- Closes the rear of a gear motor's fixed tube, clamps one output bearing and carries the rotor's rear bearing. Heights run forward from the tube's rear end.
- Tube: M38 x 0.5 inside up to 1.7, run-out to 2.5, then a 37.02 mm bore.
- Output bearing: the rear face of its 37 mm outer ring lies at 4.0 with a preload shim of 0.5 in front of it. The shim, from 0.4 to 0.9, is picked to fill the gap that the parts leave; where all in front of it is as drawn, that face lies between 4.1 and 3.6. It wants roughly 800 N of clamping.
- Rotor bearing: 8 x 16 x 4, from 0 to 4.0. It must be free to slide along the axis.
- The carrier turns in front: a rim at 3.3, from 28.4 to 32 mm diameter, and three screw heads, 4.5 mm across on a 23 mm circle, whose ends are at 4.0.
- The rotor plate turns 0.5 behind the tube's end.
- Has to come out for service.
- -20 to 60 °C; 1,500 a year.

Pilot, thread and bearing seat are turned in one chucking, so the rotor bearing runs true to the tube. The loads are light, so 6061 does, anodised to give the sliding bearing a hard seat. That seat is cut at 16.02 mm.

The rim presses on the outer ring only. At 6 N m the thread gives about 6 / (0.2 × 0.038) = 790 N. The cap follows the bearing: with the thickest shim it can stand 0.4 mm out of the tube, which leaves as little as 0.1 mm to the rotor plate. That is too little beside a turning rotor, so the cap as drawn must change: take 0.3 mm off its back, and make the driver's holes 1.5 deep to keep the web under them. That leaves 0.4 mm at worst, and with any shim at least 1.3 mm of thread, which is ample for 800 N.

Between rim and hub the cap is hollowed to a 2.6 mm web, which passes 0.7 mm behind the carrier's rim. The hub is 19 mm across, and a 0.8 mm chamfer takes its corner away from the screw heads.

There is no room behind for a hexagon, so a pin driver turns it in six blind holes, 6 mm wide and 1.8 deep. They leave 0.8 mm of web and keep the grease in.

The model, in FreeCAD:

```python
"""Rear cap. z runs forward, and the tube's rear end is at z = 2.5."""

import FreeCAD as App
import Part
from FreeCAD import Vector

LEAD_IN = 0.3  # chamfer on seats, spigots and rims
EDGE = 0.2  # broken edge
BOND = 0.04  # a bonded shaft is so much under its hole
SLIP = 0.02  # the same where it must also centre: ring gear, rear bearing and the sun's pilot
OUTPUT_BEARING = (30, 37, 4, 2, 24)  # 6706-2RS, one at each end of the carrier, back to back
ROTOR_BEARING = (8, 16, 4, 2.4, 9)  # W 618/8-2Z, which floats in the cap
MOUNT_BORE = OUTPUT_BEARING[1] + SLIP  # G7, one bore for ring gear, rear bearing and cap
ROTOR_HOUSING = ROTOR_BEARING[1] + 0.02  # G6 once it is anodised
RING_W = 9
PRELOAD_T = 0.5  # ground in grades from 0.4 to 0.9, by steps of 0.01
MOUNT_TOP = 25.5
MOUNT_BOTTOM = 2.5
LIP_H = 1.2
FRONT_BEARING_Z = MOUNT_TOP - LEAD_IN - OUTPUT_BEARING[2]
RING_TOP = FRONT_BEARING_Z - LIP_H
RING_Z = RING_TOP - RING_W
REAR_BEARING_Z = RING_Z - PRELOAD_T - OUTPUT_BEARING[2]
CAP_THREAD = 38
CAP_Z, CAP_TOP, CAP_WEB, CAP_THREAD_TOP = MOUNT_BOTTOM, REAR_BEARING_Z, 2.6, 4.5
CAP_PILOT_D, CAP_BORE = MOUNT_BORE - BOND, 34.6  # anodising takes 0.01 of the play
CAP_HUB_D, CAP_HUB_CHAMFER = 19, 0.8  # clear of the carrier screws' heads
DRIVE_HOLES, DRIVE_PCD, DRIVE_D, DRIVE_DEPTH = 6, 27, 6, 1.8  # blind, for the pins of its driver


def half_section(*corners):
    """A turned piece's section in the XZ plane, from (diameter, z) or (diameter, z, chamfer)."""
    points = [Vector(c[0] / 2, 0, c[1]) for c in corners]
    outline = []
    for i, c in enumerate(corners):
        p = points[i]
        if len(c) == 3:
            for q in (points[i - 1], points[(i + 1) % len(points)]):
                outline.append(p + (q - p).normalize() * c[2])
        else:
            outline.append(p)
    return Part.Face(Part.makePolygon(outline + [outline[0]]))


web = CAP_Z + CAP_WEB
cap = half_section(
    (ROTOR_HOUSING, CAP_Z, LEAD_IN), (CAP_THREAD, CAP_Z, LEAD_IN), (CAP_THREAD, CAP_THREAD_TOP, LEAD_IN), (CAP_PILOT_D, CAP_THREAD_TOP), (CAP_PILOT_D, CAP_TOP, EDGE),
    (CAP_BORE, CAP_TOP), (CAP_BORE, web), (CAP_HUB_D, web), (CAP_HUB_D, CAP_TOP, CAP_HUB_CHAMFER), (ROTOR_HOUSING, CAP_TOP),
).revolve(Vector(0, 0, 0), Vector(0, 0, 1), 360)

hole = Part.makeCylinder(DRIVE_D / 2, DRIVE_DEPTH, Vector(DRIVE_PCD / 2, 0, CAP_Z))
for i in range(DRIVE_HOLES):
    cap = cap.cut(hole.rotated(Vector(0, 0, 0), Vector(0, 0, 1), i * 360 / DRIVE_HOLES))

mouths = [
    e for e in cap.Edges
    if isinstance(e.Curve, Part.Circle)
    and abs(e.Curve.Radius - DRIVE_D / 2) < 1e-4
    and abs(e.CenterOfMass.z - CAP_Z) < 1e-4
]
cap = cap.makeChamfer(LEAD_IN, mouths)

result = cap
Part.show(result)
```
